Two of these keep a 24 kg battery from jumping out of its place when the vehicle hits a bump. Fences round its foot stop it from sliding, so your piece only holds it down.

The battery is 280 mm wide, and its top lies 4 mm below two rail flanges on which your piece rests. M6 weld nuts sit in those flanges, 182 mm either side of the middle. A rubber pad 260 mm long and 5 mm thick goes between battery and strap. Along the vehicle, a chain guard ends 20 mm to one side of the screw line, and live battery terminals begin 48 mm to the other. Across the vehicle, the guard begins again 204 mm from the middle.

Reckon with an upward pull of twice the battery's weight, shared by both. It is dry in there, but may be damp after service. 400 pieces a year.

Each strap sees 24 × 9.81 × 2 / 2 = 235 N, spread over the pad. Held at screws 364 mm apart, it bends with 235 × 58.5 = 13,750 N mm at the middle. A flat bar 36 × 4 mm has a modulus of 96 mm³, so the stress is 143 MPa against 235 for S235. At 3 mm thick it would be 255, and the strap would stay bent.

The width of 36 mm leaves 2 mm to the chain guard and 30 to the terminals. The length of 400 mm leaves nearly 15 mm of metal beyond each 6.6 mm hole.

The pad is 1 mm thicker than its gap, so the strap springs over it and presses on the battery from the start. That is why it stays a straight bar with no bends. It is laser-cut with rounded corners and zinc plated.

CAD program (OpenSCAD, mm):

```openscad
// Battery strap.

$fn = 96;

deck_screw_x = 182;  // line of the holes for weld nuts in the rails' flanges
strap = [400, 36, 4];

// Holes of that length about each point.
module holes(d, points, length = 30) {
    for (p = points)
        translate(p)
            cylinder(d = d, h = length, center = true);
}

module pad(length, width, t) {
    r = 4;
    linear_extrude(t)
        offset(r = r)
            square([length - 2 * r, width - 2 * r], center = true);
}

difference() {
    pad(strap[0], strap[1], strap[2]);
    holes(6.6, [[-deck_screw_x, 0, 0], [deck_screw_x, 0, 0]]);
}
```
